The core of a ten-pole servo rotor is a 48 mm stack of sheets, and this is the sheet. 4.8 million are needed a year.

It is pressed on a shaft seat of 24.03 mm that has one keyway, 4 mm wide and 2 deep. Outside it carries ten magnets, evenly spaced, each 10.6 mm wide and 3 thick with a flat back. Their backs lie 18.3 mm from the axis, and they are bonded on and then bound with tape, which must touch only the magnets, at radius 21.3. At each end a brass ring presses on the stack outside a diameter of 34 mm; inside 33 mm it is relieved by 0.4 mm.

The core passes 7.2 Nm at peak from the magnets to the shaft, at speeds up to 5,000 rpm. The stack should come to the press in one piece.

A progressive die stamps the sheets from 0.5 mm M400-50A and locks them together as they leave it, so the core arrives as one piece. Five half-sheared dimples do this. They stand 0.25 mm high inside the 33 mm relief, so the brass rings press on flat steel.

Ten flats at 18.3 mm seat the magnets. Between them, nibs stand about 0.76 mm up the magnets' sides and space them, with 0.1 mm of play in each seat. The nibs end at radius 19.8, well under the tape.

The bore is 24 mm, which makes it 0.03 tight on the shaft. A tab 3.9 wide and 1.6 high sits in the keyway. At 7.2 Nm the tabs together carry 7.2 / 0.012 = 600 N, or about 8 MPa over the stack.

The dimples and five 2.5 mm holes lie under the middles of the magnets, where little flux runs round the core.

The part in CadQuery (millimetres):

```python
"""Rotor lamination."""

from math import cos, radians, sin
import cadquery as cq

CORE_SEAT_D = 24
SHEET = 0.5
DIMPLE_D = 1.5
DIMPLE_H = 0.25
DIMPLE_TIGHT = 0.02
POLES = 10
MAGNET_FLAT = 18.3
MAGNET_T = 3
MAGNET_W = 10.6
NIB_D = 39.6
TAB_W = 4
TAB_H = 1.6
STACK_HOLE_D = 2.5
STACK_HOLE_AT = 15.1


def turned(x, y, angle):
    a = radians(angle)
    return x * cos(a) - y * sin(a), x * sin(a) + y * cos(a)


def around(x, y, count, start=0):
    return [turned(x, y, start + k * 360 / count) for k in range(count)]


ROTOR_DIMPLES = around(STACK_HOLE_AT, 0, POLES // 2, 90)


def rotor_blank():
    """Ten flats with nibs between the magnets, and a tab in the shaft's keyway"""
    return (
        cq.Workplane("XY")
        .circle(NIB_D / 2)
        .circle(CORE_SEAT_D / 2)
        .polarArray(STACK_HOLE_AT, 270, 360, POLES // 2)
        .circle(STACK_HOLE_D / 2)
        .extrude(SHEET)
        .polarArray(MAGNET_FLAT + MAGNET_T / 2, 90, 360, POLES)
        .rect(MAGNET_T, MAGNET_W + 0.1)
        .cutBlind(SHEET)
        .moveTo(0, CORE_SEAT_D / 2)
        .rect(TAB_W - 0.1, 2 * TAB_H)
        .extrude(SHEET)
    )


sheet = rotor_blank()
places = ROTOR_DIMPLES

bumps = (
    cq.Workplane("XY", origin=(0, 0, SHEET))
    .pushPoints(places)
    .circle((DIMPLE_D + DIMPLE_TIGHT) / 2)
    .extrude(DIMPLE_H)
)

result = (
    sheet.pushPoints(places)
    .circle(DIMPLE_D / 2)
    .cutBlind(DIMPLE_H)
    .union(bumps)
)
```
